On each side of a 1.8 t crawler, two upright plates carry the running gear. This is the inner one, next to the hull. Positions are forward and up from the travel drive's axis, in mm.
- Travel drive: spigot 140, eight M10 bolts on a 165 circle, a 185 × 3 O-ring in its face that must seal here; peak 1,200 N m. A 219 mm tube joins behind it.
- Track rollers on M12 bolts at (230, -149), (650, -149), (1115, -149), (1535, -149) and (815, 54).
- Two 100 mm square cross tubes pass through at (440, 15) and (965, 15).
- A yoke arm 59 high slides fore and aft at height 13, anywhere forward of 1,455.
- The track's inner face runs 213 below the axis, and above it from 119 at the top roller to 108 at the front. Round the drive it runs at a radius of 128.
- Mud and water; 100 a year.

The plate holds every axis of the running gear in line, so I cut it in one piece from 8 mm S355 by laser. Only the drive's seat is machined, and only once the 219 mm tube is welded on, for that weld draws the plate: its face, because the O-ring needs it flat, and its bore, to 140 H8, because the spigot is only 0.06 mm smaller and a laser does not cut that closely. The laser leaves the bore 2 mm small for this. Round the drive the plate is a disc of 120.5 mm radius, which gives the O-ring its land and the 219 mm tube room for a weld. The peak torque loads each drive bolt with 1,200 / (0.0825 × 8) = 1.8 kN.

The cross tubes pass through openings of 101.5 mm with 8 mm corners and are welded there. Stock tube may be 0.8 mm over size with corners as sharp as 8 mm: an opening of 100.3 mm with 10 mm corners would be 0.5 mm too small for it, and this one leaves it 0.7 mm of play. A tube of nominal size has 1.5 mm, so the tubes don't locate the plate; a jig holds it by its roller holes for welding. The same tubes pass through the hull's sides, and I ask their designer for openings of the same size and corners. The yoke's slot is 60 mm high and open to the front, so that the yoke goes in from there. It leaves a prong above, 37 mm deep at the nose and 58 at its root, where bending is greatest. A hump carries the top roller's hole, and the lower edge lies 33 mm above the track's level run. Where the track climbs, the gap narrows to 19 mm at the front corner and 7.5 round the drive.

The model, in FreeCAD:

```python
"""Inner track plate. x forward, z up, y = 0 in the middle of its thickness; the travel drive's axis lies at x = -785, z = 255."""

import math
import FreeCAD as App
import Part
from FreeCAD import Vector

CLEAR = {4: 4.5, 5: 5.5, 6: 6.6, 8: 9, 10: 11, 12: 13.5, 16: 17.5}  # clearance holes, ISO 273 medium
CROSS_PLAY, CROSS_CORNER = 1.5, 8  # the openings admit stock tube, up to 0.8 over size and with corners from 8
TRACK_T = 22
TREAD_H = 20
SPROCKET_AT = (-785, 255)
IDLER_AT = (890.6, 268)
ROLLER_R = 65
ROLLER_SINK = 0.8
ROLLER_Z = TRACK_T + TREAD_H + ROLLER_R - ROLLER_SINK
ROLLERS_AT = [(x, ROLLER_Z) for x in (-555, -135, 330, 750)] + [(30, 309)]  # four bottom rollers, out of step with the track's pitch, and the top one
TRACK_PLATE_T, TRACK_PLATE_LOW, TRACK_PLATE_TOP, TRACK_PLATE_NOSE, PRONG_TOP = 8, 75, 335, 905, 356
DRIVE_SPIGOT = 140
DRIVE_PCD = 165
YOKE_H = 60
YOKE_HEAD_X = 720
LET_DOWN = 50
CROSS_BOX = (100, 100, 5, 10)
CROSS_X = (-345, 180)
CROSS_Z = 270
DRIVE_SLEEVE = (219, 6)


def polar(r, degrees):
    return r * math.cos(math.radians(degrees)), r * math.sin(math.radians(degrees))


def ring_of(d, count, start=0):
    return [polar(d / 2, start + 360 * k / count) for k in range(count)]


def side_point(x, z):
    """A point on the plate's side at low y."""
    return Vector(x, -TRACK_PLATE_T / 2, z)


def outline(points):
    """A face on the plate's side at low y, through corners (x, z) or (x, z, radius)."""
    spans = []
    for before, here, after in zip(points[-1:] + points[:-1], points, points[1:] + points[:1]):
        p, r = side_point(*here[:2]), here[2] if len(here) > 2 else 0
        a, b = (side_point(*before[:2]) - p).normalize(), (side_point(*after[:2]) - p).normalize()
        half = a.getAngle(b) / 2
        if r:
            middle = (a + b).normalize()
            spans.append([p + a * (r / math.tan(half)), p + middle * (r / math.sin(half) - r), p + b * (r / math.tan(half))])
        else:
            spans.append([p])
    edges = []
    for span, following in zip(spans, spans[1:] + spans[:1]):
        if len(span) > 1:
            edges.append(Part.Arc(*span).toShape())
        if (span[-1] - following[0]).Length > 1e-6:
            edges.append(Part.LineSegment(span[-1], following[0]).toShape())
    return Part.Face(Part.Wire(edges))


def discs(points, d):
    """Round discs through the plate's thickness."""
    return [Part.makeCylinder(d / 2, TRACK_PLATE_T, side_point(*p), Vector(0, 1, 0)) for p in points]


DRIVE_BOLTS = ring_of(DRIVE_PCD, 8, 22.5)


def track_plate(rear):
    """The outline that both track plates share: a hump for the top roller, a slot for the idler's yoke under a prong that deepens to its root."""
    top, slot_end, z = ROLLERS_AT[4][0], YOKE_HEAD_X - LET_DOWN - 5, IDLER_AT[1]
    return outline([*rear, (ROLLERS_AT[0][0] - 40, TRACK_PLATE_LOW, 30), (ROLLERS_AT[3][0] + 35, TRACK_PLATE_LOW, 30), (TRACK_PLATE_NOSE, z - 55, 8),
                    (TRACK_PLATE_NOSE, z - YOKE_H / 2, 3), (slot_end, z - YOKE_H / 2, 4), (slot_end, z + YOKE_H / 2, 4), (TRACK_PLATE_NOSE, z + YOKE_H / 2, 3),
                    (TRACK_PLATE_NOSE, TRACK_PLATE_TOP, 20), (slot_end + 80, PRONG_TOP, 60), (slot_end - 40, PRONG_TOP, 60), (slot_end - 130, TRACK_PLATE_TOP, 60),
                    (top + 60, TRACK_PLATE_TOP, 20), (top + 25, TRACK_PLATE_TOP + 32, 15), (top - 25, TRACK_PLATE_TOP + 32, 15),
                    (top - 60, TRACK_PLATE_TOP, 20), (SPROCKET_AT[0] + 230, TRACK_PLATE_TOP, 40)])


(x, z), r = SPROCKET_AT, DRIVE_SLEEVE[0] / 2 + 10
through = Vector(0, TRACK_PLATE_T, 0)
a, b = polar(r, 250)
plate = track_plate([(x, z + r), (x - 60, z), (x + a, z + b)]).extrude(through)
plate = plate.fuse(discs([SPROCKET_AT], 2 * (r + 1))[0]).removeSplitter()

cuts = discs(ROLLERS_AT, CLEAR[12])
cuts += discs([SPROCKET_AT], DRIVE_SPIGOT)
cuts += discs([(x + a, z + b) for a, b in DRIVE_BOLTS], CLEAR[10])
w, h = (CROSS_BOX[0] + CROSS_PLAY) / 2, (CROSS_BOX[1] + CROSS_PLAY) / 2
for at in CROSS_X:
    corners = [(at + i * w, CROSS_Z + j * h, CROSS_CORNER) for i, j in ((-1, -1), (1, -1), (1, 1), (-1, 1))]
    cuts.append(outline(corners).extrude(through))
plate = plate.cut(cuts).removeSplitter()

result = plate
Part.show(result)
```
